Design the piece that locks a bracket arm to a lamp body at its tilt pivot. Measure outward along the pivot axis from the lamp's middle.

- Body boss: 18.5 mm across, with 30 radial wedge teeth 0.6 mm high, from 6.15 to 9.15 mm radius, their roots at 101.3 mm.
- Arm: steel from 104 to 106 mm, with a tongue 12 mm wide whose tip is 5.2 mm beyond the axis, corners of 1 mm radius, and a 5.5 mm hole on the axis. Paint adds 0.1 mm a face.
- Knob: an M5 bolt, and a nose 10.1 mm across that must press on the steel itself. Its shoulder stops at 109.6 mm.

The piece stays on the arm when the knob is out. It passes 2.9 Nm under a clamp of about 500 N, outdoors. We need 200,000 a year.

The torque is 2.9 Nm at a mean tooth radius of 7.65 mm, or 380 N, about 13 N on each of 30 teeth. Glass-filled nylon, PA6-GF30, carries that and creeps little under the clamp. It can be moulded with the teeth along the pull and the arm's socket on a slide.

The teeth match the boss. The hub's face lies at 102 mm, so 0.7 mm separates the roots; the 0.6 mm teeth bed on their flanks and not on their tips.

The socket is 12.4 x 2.4 mm, clear of the painted tongue, and seats on its tip. Two crush ribs narrow it to 11.96 mm and grip the tongue's edges, which takes up the scatter in strip and paint. Each has a 2 mm lead-in.

A 10.5 mm recess runs through to the socket, so the knob's nose reaches the steel. The hub is 7.3 mm long, which leaves 0.3 mm under the knob's shoulder.

The part in FreeCAD (millimetres):

```python
"""Hub: z = 0 is the face that its teeth stand on, 102 mm from the lamp's middle; +z points outward, +y to the tongue's tip."""

import math
import FreeCAD as App
import Part
from FreeCAD import Vector

DRAFT = 1
HUB_D = 18.5
HUB_X = 102
HUB_L = 7.3
TEETH, TOOTH_H, TOOTH_L, TOOTH_ROOT, TOOTH_TIP = 30, 0.6, 3, 0.9, 0.2  # root and tip as parts of the pitch
STUD_HOLE = 5.5
NOSE_D = 10
STRIP_T = 2
ARM_X = 106
TONGUE_TOP = 5.2
TONGUE_R = 1
SOCKET_W, SOCKET_T, SOCKET_TOP = 12.4, 2.4, TONGUE_TOP + 0.1  # clear of the coated tongue, and seated on its tip
CRUSH_GAP, CRUSH_R, CRUSH_L, CRUSH_LEAD = 11.96, 0.4, 7, 2  # two crush ribs in the socket grip the tongue's edges


def bore(diameter, start, end):
    """A cored hole that narrows by half a degree from its mouth down to its end."""
    depth = start - end
    end_radius = diameter / 2 - depth * math.tan(math.radians(DRAFT / 2))
    return Part.makeCone(end_radius, diameter / 2, depth, Vector(0, 0, end))


def tooth_ring():
    """Face teeth that widen with the radius, so that two rings bed on their flanks."""
    sections = []
    for radius in (HUB_D / 2 - 0.1 - TOOTH_L, HUB_D / 2 - 0.1):
        root, tip = (part * math.pi * radius / TEETH for part in (TOOTH_ROOT, TOOTH_TIP))
        corners = [(-root, 0), (root, 0), (tip, -TOOTH_H), (-tip, -TOOTH_H), (-root, 0)]
        sections.append(Part.makePolygon([Vector(x, -radius, z) for x, z in corners]))
    tooth = Part.makeLoft(sections, True, True)
    return [tooth.rotated(Vector(0, 0, 0), Vector(0, 0, 1), k * 360 / TEETH) for k in range(TEETH)]


def hub_slot():
    """The tongue's socket, with a crush rib and its lead-in on each side."""
    floor = ARM_X - STRIP_T - HUB_X
    socket = Part.makeBox(
        SOCKET_W, 2 * HUB_D, SOCKET_T, Vector(-SOCKET_W / 2, SOCKET_TOP - 2 * HUB_D, floor)
    )
    socket = socket.makeFillet(TONGUE_R, [e for e in socket.Edges if e.BoundBox.ZLength > SOCKET_T / 2])

    rib_end = SOCKET_TOP - CRUSH_L
    rib_x, rib_z = CRUSH_GAP / 2 + CRUSH_R, floor + STRIP_T / 2
    along = Vector(0, 1, 0)
    rib = Part.makeCylinder(CRUSH_R, CRUSH_L, Vector(rib_x, rib_end, rib_z), along)
    lead = Part.makeCone(CRUSH_R / 4, CRUSH_R, CRUSH_LEAD, Vector(rib_x, rib_end - CRUSH_LEAD, rib_z), along)
    for part in (rib, lead):
        socket = socket.cut(part)
        socket = socket.cut(part.mirror(Vector(0, 0, 0), Vector(1, 0, 0)))
    return socket


hub = Part.makeCone(HUB_D / 2, HUB_D / 2 - 0.15, HUB_L)
hub = hub.makeFillet(2.5, [e for e in hub.Edges if e.BoundBox.ZMin > HUB_L - 0.1])
hub = hub.cut(hub_slot())
hub = hub.cut(Part.makeCylinder(STUD_HOLE / 2, HUB_L))
hub = hub.cut(bore(NOSE_D + 0.5, HUB_L, ARM_X - HUB_X - 1))
hub = hub.fuse(tooth_ring())

result = hub
Part.show(result)
```
